Between a robot hand's two wrist axes sits one link. Datum: the middle of the tilt axis, which runs along y; z up; mm.
- Tilt pulleys on faces at y ±20.5: 6 mm pilots, 4 long, and three M3 on a 12 circle.
- Support below: 42 bore round the axis, with stop corners at x ±29, z -3, to be met at 28° of tilt.
- Bend axis along x at z 40. The palm's bosses end at x ±38.7; flanged bearings 6 x 13 x 5 (flange 15 x 1.1), slipped in and held by retaining compound; axle heads 8 x 3 outside them.
- The palm's underside, 9.5 above that axis, must stop at 48°.
- Bend pulley: radius 19, 10 wide, in the middle. Its two ropes come from below at (±1.6, ±2.5), in 2.5 ferrules.
- Two sheath bundles pass at x ±5.5 to 14, y ±5, and need room to move. Two M2.5 screws hold their ties.
- Peak 4.5 N m about either axis; 100 a year.

Both axes must stay square to each other under 4.5 N m, so the yoke is milled from one block of 6061, with the two bend bearings' seats reamed in line.

The sheaths need a way through. Two 16 x 16 mm windows pass them, and the 10 mm bridge between them holds the bend ropes' seats, drilled on the slant so that each rope runs straight to its pulley. The bridge's top at z 18.5 clears the pulley by 2.5 mm.

The stops are part of the shape. The underside rises at 22.5° to meet the support's corners. On the arms, shoulders from 5 to 9 mm out meet the palm: 4.5 N m at 7 mm is 640 N, on about 80 mm² over both arms, or 8 MPa.

Arms are 10 mm thick and 18 mm wide. The recess for flange and axle head leaves only 1.3 mm of wall round it; the bearing's seat has 2.5 mm.

The model, in CadQuery:

```python
"""Yoke."""

import math
import cadquery as cq

SEAT_D = 2.6
SEAT_L = 4
ROPE_HOLE = 1.4                                       # for the bend rope, beyond its sheath's seat
TILT_TO_BEND, BEND_TO_PALM = 40, 13
WRIST_R = 18
YOKE_Y, YOKE_GAP, LUG_R, YOKE_FLOOR, BRIDGE_Z = 20.5, 12, 16, 18.5, 6
ARM_IN, ARM_OUT, ARM_R = 39, 49, 9
BEND_STOP = (5, 9)                                    # shoulders on the arms, along the palm base's underside
TIE_SCREW, TIE_THREAD = (27.2, 23.7), 7               # screws on the yoke's slopes, for the ties of the sheath bundles
YOKE_WINDOW = (13, 16, 16)                            # centre, width, depth
JOURNAL_PCD = 12
PILOT_D = 6
BEND_SEAT = 13.03
BEND_RECESS = 42.45
LIP_T = 3.5
BEND_ROPE_X, BEND_ROPE_Y = 1.6, 2.5                   # where the bend ropes enter the yoke's bridge from below
LEAD = 0.3
WRIST_BEND = 45
OVERRUN = 3                                           # hard stops lie about this far past the ranges


def polar(r, angle):
    return r * math.cos(math.radians(angle)), r * math.sin(math.radians(angle))


def tan(angle):
    return math.tan(math.radians(angle))


def outline(points):
    """A sketch through corners (u, v) or, rounded, (u, v, radius)."""
    sketch = cq.Sketch().polygon([p[:2] for p in points + points[:1]])
    for p in points:
        if len(p) == 3:
            corner = cq.selectors.NearestToPointSelector((p[0], p[1], 0))
            sketch = sketch.reset().vertices(corner).fillet(p[2])
    return sketch.reset()


def both_sides(half):
    return half + [(-p[0], *p[1:]) for p in half[::-1] if p[0]]


def tangent(point, centre, r, side):
    """The angle on a pulley at which a rope from point meets it."""
    u, v = point[0] - centre[0], point[1] - centre[1]
    return math.degrees(math.atan2(v, u) + side * math.acos(r / math.hypot(u, v)))


def bend_run():
    """Mouth of a bend rope's seat under the yoke's bridge, and where the rope meets the pulley."""
    mouth = (BEND_ROPE_Y, BRIDGE_Z)
    y, z = polar(WRIST_R, tangent(mouth, (0, TILT_TO_BEND), WRIST_R, 1))
    return cq.Vector(BEND_ROPE_X, *mouth), cq.Vector(0, y, TILT_TO_BEND + z)


def arm_head():
    """Half of an arm's side profile: a round crown, and the shoulder on which the palm base's underside stops."""
    lip, stop = BEND_TO_PALM - LIP_T, 90 - WRIST_BEND - OVERRUN
    near, far = (cq.Vector(*polar(lip, stop)) + cq.Vector(*polar(along, stop - 90)) for along in BEND_STOP)
    apex = ARM_R / math.sin(math.radians(tangent((near.x, near.y), (0, 0), ARM_R, 1)))
    return [(y, TILT_TO_BEND + z, *r) for y, z, *r in ((ARM_R, -9, 5), (far.x, far.y), (near.x, near.y), (0, apex, ARM_R))]


flank, top = 22.5, TILT_TO_BEND + ARM_R
front = outline(both_sides([
    (LUG_R, -LUG_R, LUG_R - 0.01), (LUG_R, LUG_R * tan(flank), 5), (41, 41 * tan(flank), 4), (ARM_OUT, 30, 26), (ARM_OUT, top + 1),
    (ARM_IN, top + 1), (ARM_IN, 26.5, 5), (30, 26.5), (22, YOKE_FLOOR, 8),
]))
side = outline(both_sides([
    (YOKE_GAP, BRIDGE_Z, 5), (YOKE_GAP, -17), (YOKE_Y, -17), (YOKE_Y, 12), (ARM_R, 20.5, 5), *arm_head(),
]))
yoke = (
    cq.Workplane("XZ").placeSketch(front).extrude(YOKE_Y, both=True)
    .intersect(cq.Workplane("YZ").placeSketch(side).extrude(50, both=True))
)

windows = (
    cq.Workplane("XY")
    .pushPoints([(-YOKE_WINDOW[0], 0), (YOKE_WINDOW[0], 0)])
    .rect(*YOKE_WINDOW[1:])
    .extrude(30)
    .edges("|Z").fillet(3.5)
)

# stepped bores through the arms, on the bend axis
bend_seat = (
    cq.Workplane("XY", origin=(0, 0, TILT_TO_BEND))
    .polyline([
        (BEND_RECESS - 5, 0), (BEND_RECESS - 5, BEND_SEAT / 2), (BEND_RECESS - LEAD, BEND_SEAT / 2),
        (BEND_RECESS, BEND_SEAT / 2 + LEAD), (BEND_RECESS, 15.4 / 2), (ARM_OUT, 15.4 / 2), (ARM_OUT, 0),
    ])
    .close()
    .revolve(360, (0, 0), (1, 0))
)

# pilot bore and journal screws through both lugs
pilot = (
    cq.Workplane("XY")
    .polyline([
        (0, -YOKE_Y), (PILOT_D / 2 + LEAD, -YOKE_Y), (PILOT_D / 2, -YOKE_Y + LEAD),
        (PILOT_D / 2, YOKE_Y - LEAD), (PILOT_D / 2 + LEAD, YOKE_Y), (0, YOKE_Y),
    ])
    .close()
    .revolve(360, (0, 0), (0, 1))
)
journal_screws = (
    cq.Workplane("XZ")
    .polarArray(JOURNAL_PCD / 2, 30, 360, 3)
    .circle(3 / 2)
    .extrude(YOKE_Y, both=True)
)

# a sheath's seat with the room behind its mouth, and the tendon's hole beyond it
mouth, toward = bend_run()
run = cq.Plane(origin=mouth, normal=toward - mouth)
rope = (
    cq.Workplane(run).workplane(offset=-2).circle(SEAT_D / 2).extrude(2 + SEAT_L)
    .union(cq.Workplane(run).circle(ROPE_HOLE / 2).extrude(16))
)

# a blind M2.5 thread, with the tap drill three pitches deeper
core = 2.05 / 2
floor = TIE_THREAD + 6 * (2.5 / 2 - core)
tie = (
    cq.Workplane(cq.Plane(origin=(TIE_SCREW[0], 0, TIE_SCREW[1]), xDir=(1, 0, 1), normal=(0, 1, 0)))
    .polyline([
        (0, 0), (2.5 / 2, 0), (2.5 / 2, TIE_THREAD), (core, TIE_THREAD), (core, floor), (0, floor + core / tan(59)),
    ])
    .close()
    .revolve(360, (0, 0), (0, 1))
)

result = (
    yoke
    .cut(windows)
    .cut(bend_seat).cut(bend_seat.mirror("YZ"))
    .cut(pilot)
    .cut(journal_screws)
    .cut(rope).cut(rope.rotate((0, 0, 0), (0, 0, 1), 180))
    .cut(tie).cut(tie.mirror("YZ"))
)
```
